Leaf chains lift the mast and fork carriage of a stacker. Six of their ends need an anchor that joins the chain to a plate and sets its length.
1. The chain ends in an eye link that needs a gap of 18 mm and takes a 12 mm pin.
2. The plate is 20 mm thick with a 17.5 mm hole. A full nut of 14.8 mm goes below it and a thin one of 8 mm above.
3. The chain pulls straight up with up to 8 kN, thousands of times a year. Its breaking load is 49 kN.
4. It must be possible to take up at least 15 mm of chain stretch. Two of the six have only 30 mm free below the plate; their chains are set at the other end.
5. Up to 110 mm above the plate, nothing else stands within 23 mm of the chain's line. Higher up, at four of the six, the roller of a slack-chain switch leans on the chain.
6. Dust and damp; no repainting in service.

That makes 720 a year.

A chain must never drop its load because of its anchor, so strength and fatigue decide. I turn the anchor in one piece from 42CrMo4: a clevis of 32 mm on an M16 stud, with no weld in the pull.

The slot is 18 wide and 28 deep, and the 12 mm pin hole lies 15 below the top. The weakest section is beside that hole, where the two cheeks keep about 100 mm² together. At 8 kN that is 80 N/mm², low enough for endless cycles in this steel.

The stud is 70 long. With the shoulder 28 above the plate, it passes the plate and the lower nut with 7 mm to spare. The upper nut takes 8. The thread has no relief groove, and with the usual run-out of three pitches it would end 6 short of the shoulder and leave 14, less than the 15 needed. So the drawing must call for the short run-out of two pitches, 4 mm. Then the anchor can be drawn down by 16 where there is room below.

Turning makes body and thread in one set-up. The slot is milled and the pin hole reamed, then the piece is tumbled and zinc-plated.

The model, in FreeCAD:

```python
"""Chain anchor. Its shoulder lies on z = 0, which is 28 above the plate when fitted; the chain pulls along +z."""

import FreeCAD as App
import Part
from FreeCAD import Vector

ANCHOR_D = 32
ANCHOR_H = 45
ANCHOR_STUD = 70
ANCHOR_SLOT_W, ANCHOR_SLOT_H, ANCHOR_PIN_D, ANCHOR_PIN_DOWN = 18, 28, 12, 15  # for the chain's eye link
X, Y, Z = Vector(1, 0, 0), Vector(0, 1, 0), Vector(0, 0, 1)


def turn(outside):
    """Revolves the outside, given as (r, z), about z."""
    points = outside + [(0, outside[-1][1]), (0, outside[0][1]), outside[0]]
    profile = Part.Face(Part.makePolygon([Vector(r, 0, z) for r, z in points]))
    return profile.revolve(Vector(0, 0, 0), Z, 360)


def anchor_outside(d, height, stud, stud_d=16, lead=1.5):
    return [
        (stud_d / 2 - lead, -stud),
        (stud_d / 2, -stud + lead),
        (stud_d / 2, 0),
        (d / 2 - lead, 0),
        (d / 2, lead),
        (d / 2, height - lead),
        (d / 2 - lead, height),
    ]


d = ANCHOR_D
height = ANCHOR_H
stud = ANCHOR_STUD

clevis = turn(anchor_outside(d, height, stud))
slot = Part.makeBox(2 * d, ANCHOR_SLOT_W, ANCHOR_SLOT_H, Vector(-d, -ANCHOR_SLOT_W / 2, height - ANCHOR_SLOT_H))
pin_hole = Part.makeCylinder(ANCHOR_PIN_D / 2, 2 * d, Vector(0, -d, height - ANCHOR_PIN_DOWN), Y)
clevis = clevis.cut(slot).cut(pin_hole)

result = clevis.removeSplitter()
Part.show(result)
```
